- Keeps a 2 g servo in its open cradle inside a camera drone.
- Datum: axis of a screw post, at its top face; x toward the servo's output, y rearward, z up. The post is cored for a 1.4 thread-forming screw.
- A second post, at x = -4.0 and the same height, carries a 1.2 peg.
- Servo: top at z = -4.2, from x = -3.9 to 12.9 and y = 3.3 to 11.5. It drops in and then slides 4.4 toward +x against a stop; it must neither rise nor slide back.
- Its leads leave the top at about x = 7, y = 7.4.
- A circuit board, fitted later from above, has its front edge at y = 10.2, from z = -3.6 upward.
- Lift on the servo when the linkage pushes: 5 N at most.
- 100,000 a year, one in each aircraft.

Two movements have to be stopped, up and back, with one screw. A small ABS moulding does it: a plate with a rib and a finger underneath.

The plate is 7.8 x 12 and 1.2 thick, and lies on both posts. The screw holds it, and a 1.4 hole over the peg keeps it from turning. The rib reaches down 4.2 to the servo's top. The finger goes 2.5 further, behind the servo's end face with 0.1 of play, so the servo can't slide back off its stop.

At worst the 5 N acts at the rib's far end, 8.3 mm from the edge of the screw's head. That is 41 N mm on a 7.8 x 1.2 section, or 22 MPa, about half of what ABS yields at.

The plate ends at y = 10.0 and the rib at 9.6, so the circuit board still goes in from above. At x = 2 the plate stops well short of the leads. Rib and finger both point down, so the mould parts at the plate's underside and needs no slide.

The model, in CadQuery:

```python
"""Servo clamp, drawn where it sits in the aircraft: the brief's datum is at (-2.6, -48.4, 37.6) here, and the axes point the same way."""

import math
import cadquery as cq

WALL = 1.2
FINE_DRAFT = 0.6                    # ribs, bosses and slides
CLEAR_D = 1.6
TILT_AT = (0, -63, 21.3)
SERVO_Y, SERVO_SIZE, SERVO_OFFSET, SERVO_FACE = -41, (16.8, 8.2, 16.2), 4.1, 10.3  # 2 g servo
SERVO_TOP, SERVO_BACK = TILT_AT[2] - SERVO_OFFSET + SERVO_SIZE[2], SERVO_FACE - SERVO_SIZE[0]
CLAMP_SCREW, CLAMP_PIN, CLAMP_Z = (-2.6, -48.4), (-6.6, -48.4), 37.6


def tan(degrees):
    return math.tan(math.radians(degrees))


def drafted(x0, x1, y0, y1, z0, z1, angle=FINE_DRAFT):
    """A rectangle drawn from z0 up to z1, widening by its draft."""
    grow = 2 * (z1 - z0) * tan(angle)
    return (
        cq.Workplane("XY", origin=((x0 + x1) / 2, (y0 + y1) / 2, z0))
        .rect(x1 - x0, y1 - y0)
        .workplane(offset=z1 - z0)
        .rect(x1 - x0 + grow, y1 - y0 + grow)
        .loft(ruled=True)
    )


def make_servo_clamp():
    """Its rib holds the servo down in the cradle, and its finger keeps it against the stop."""
    front, back = SERVO_Y - SERVO_SIZE[1] / 2 + 0.6, SERVO_Y + 2.2
    x0, x1 = SERVO_BACK - 1.9, CLAMP_SCREW[0] + 2
    y0, y1 = CLAMP_SCREW[1] - 2, back + 0.4
    plate = (
        cq.Workplane("XY", origin=(x0, y0, CLAMP_Z))
        .box(x1 - x0, y1 - y0, WALL, centered=False)
        .edges("|Z")
        .fillet(1)
        .faces(">Z")
        .workplane(origin=(0, 0, 0))
        .pushPoints([CLAMP_SCREW])
        .hole(CLEAR_D)
        .pushPoints([CLAMP_PIN])
        .hole(1.4)
    )
    rib = drafted(CLAMP_SCREW[0] - 0.55, CLAMP_SCREW[0] + 0.55, front, back, SERVO_TOP, CLAMP_Z)
    finger = drafted(SERVO_BACK - 1.25, SERVO_BACK - 0.1, front, back, SERVO_TOP - 2.5, CLAMP_Z)
    return plate.union(rib).union(finger)


result = make_servo_clamp()
```
